Eight idler wheels on a tracked pond crawler each turn on a short axle, fixed at one end. Distances run outward from the face of the brass insert that holds the axle.

- Insert: M3, 6 mm long, 4 mm across, set in plastic.
- Wheel: turns on a plain plastic bush of 4 mm bore, which lies from 1.7 to 7.7 mm. The wheel's hub ends at 9.0 mm and has a 4.4 mm hole.
- Outer end: a plastic cap, 6 mm across, is pressed on to keep the wheel in place. Its bore is 2.9 mm and 3.6 mm deep. It must not pinch the hub.
- Load: up to 110 N across the axle at 5.5 mm, for a moment at full drive.
- The axle must be screwed in tight and come out again, with nothing gripping the running surface.
- Fresh water and grit. Sixteen a year.

A 303 stainless axle resists pond water and turns well. I start from 6 mm hexagon bar, so the collar keeps its flats for a spanner and nothing needs to touch the journal.

The collar is 1.5 mm thick, which leaves 0.2 mm to the bush. The journal is 3.95 mm across, for free running in the 4 mm bore, and ends at 9.4 mm. The cap seats on that shoulder, 0.4 mm clear of the hub. A 3 mm knurled tip grips the cap's 2.9 mm bore.

A 2.3 mm relief behind the collar lets it seat fully on the insert. That matters: 110 N at 5.5 mm bends with 0.6 N m, too much for the thin neck alone. The collar bears on the insert's end, a ring from 3 to 4 mm across. At a screw tension of 0.6 / 0.002 = 300 N it would already tip over the ring's edge. The whole ring stays pressed only while bending / tension is under (4² + 3²) / (8 × 4) = 0.78 mm, so above 0.6 / 0.00078 = 770 N. The axle therefore has to go in tight, with thread lock: 0.5 N m on the spanner gives about 0.5 / (0.2 × 0.003) = 830 N. That is 200 MPa in the neck, about half the yield strength of cold-drawn 303.

CAD program (build123d, mm):

```python
"""Stub axle."""

import math
from build123d import *

M3 = 3
HEX_AF, JOURNAL_D = 6, 3.95
AXLE_THREAD_L, AXLE_COLLAR_L, AXLE_JOURNAL_L, AXLE_TIP_D, AXLE_TIP_L = 6, 1.5, 7.9, 3, 3.3  # the tip is knurled for its cap
AXLE_RELIEF_D = 2.3
AXLE_RELIEF_W = 1.5
UP = (0, 0, 1)


def outline(plane, points):
    with BuildSketch(plane) as sketch:
        Polygon(*points, align=None)
    return sketch.sketch


def pad_z(points, z0, z1, mode=Mode.ADD):
    """An outline in x, y, extruded from z0 to z1."""
    extrude(outline(Plane.XY.offset(z0), points), z1 - z0, dir=UP, mode=mode)


def turn(profile, mode=Mode.ADD):
    """An outline in r, z, revolved about z."""
    revolve(outline(Plane.XZ, profile), Axis.Z, mode=mode)


def polar(r, angle, centre=(0, 0)):
    return centre[0] + r * math.cos(math.radians(angle)), centre[1] + r * math.sin(math.radians(angle))


def hexagon(across_flats):
    return [polar(across_flats / math.sqrt(3), 60 * k) for k in range(6)]


journal = AXLE_COLLAR_L + AXLE_JOURNAL_L
with BuildPart() as axle:
    turn([(0, -AXLE_THREAD_L), (M3 / 2 - 0.4, -AXLE_THREAD_L), (M3 / 2, 0.4 - AXLE_THREAD_L), (M3 / 2, -AXLE_RELIEF_W), (AXLE_RELIEF_D / 2, -AXLE_RELIEF_W), (AXLE_RELIEF_D / 2, 0),
          (JOURNAL_D / 2, 0), (JOURNAL_D / 2, journal - 0.2), (JOURNAL_D / 2 - 0.2, journal),
          (AXLE_TIP_D / 2, journal), (AXLE_TIP_D / 2, journal + AXLE_TIP_L - 0.3), (AXLE_TIP_D / 2 - 0.3, journal + AXLE_TIP_L), (0, journal + AXLE_TIP_L)])
    pad_z(hexagon(HEX_AF), 0, AXLE_COLLAR_L)

result = axle.part
```
